The rotor of a servo motor has an iron core 47.6 mm long, built from thin sheets. Please design the sheet.

The core sits on a shaft seat of 22.04 mm with one keyway, 4 wide, its floor 9.5 from the axis. Outside it carries two rows of eight magnets, each row 23.8 long. A magnet is 12 wide across its chord, with a seat radius of 17.03, and is 1.35 thick at its edges. Against cogging, the second row must stand 7.5 degrees round from the first, and we want one sheet for both rows. The magnets need locating while their glue sets.

Twelve stator teeth pass at up to 4,500 rpm. Peak torque is 7.1 N m for the whole core. With sheet of the gauge used in our stator, 0.35 mm, a motor takes 136, or 1.36 million a year.

Teeth passing at 900 Hz at top speed would drive eddy currents in a solid core, so the core is stacked from M270-35A. A compound die cuts the whole outline in one stroke, which keeps tab and ribs at their angle. Bonding varnish on the strip joins the sheets into packs.

The key tab stands 3.75 degrees off the middle of a pole. One pack goes on as stacked and the other turned over, so the rows lie 3.75 degrees to either side of the key: the 7.5 degrees needed, from one die.

The body is 34 mm across. Eight ribs, 1 mm wide, fit the 1.1 mm left between magnets and locate them. They are 0.6 high, well below the 1.35 mm edges.

The bore of 22.10 leaves 0.03 a side for glue on the shaft. The tab is 3.94 wide and stops 0.2 above the keyway's floor, so it locates on its flanks.

The part in CadQuery (millimetres):

```python
"""Rotor lamination."""

import cadquery as cq

TIGHT = 0.02
BOND = 0.06
SHEET = 0.35
POLES, ROW_OFFSET = 8, 7.5
CORE_D, CORE_BORE, POLE_RIB_W, POLE_RIB_H = 34, 22, 1, 0.6
KEY_W = 4
TAB_DEPTH = 1.5
CORE_SEAT_D = CORE_BORE + 2 * TIGHT
CORE_KEYWAY_X = CORE_BORE / 2 - TAB_DEPTH


def rotor_lamination():
    """Ribs part the magnets. The key tab stands half the rows' offset off a pole, so a stack that is turned over gives the second row."""
    return (
        cq.Workplane("XY")
        .circle(CORE_D / 2)
        .circle((CORE_SEAT_D + BOND) / 2)
        .extrude(SHEET)
        .polarArray(CORE_D / 2, ROW_OFFSET / 2 + 180 / POLES, 360, POLES)
        .rect(2 * POLE_RIB_H, POLE_RIB_W)
        .extrude(SHEET)
        .pushPoints([(CORE_KEYWAY_X + 0.2 + TAB_DEPTH, 0)])
        .rect(2 * TAB_DEPTH, KEY_W - BOND)
        .extrude(SHEET)
    )


result = rotor_lamination()
```
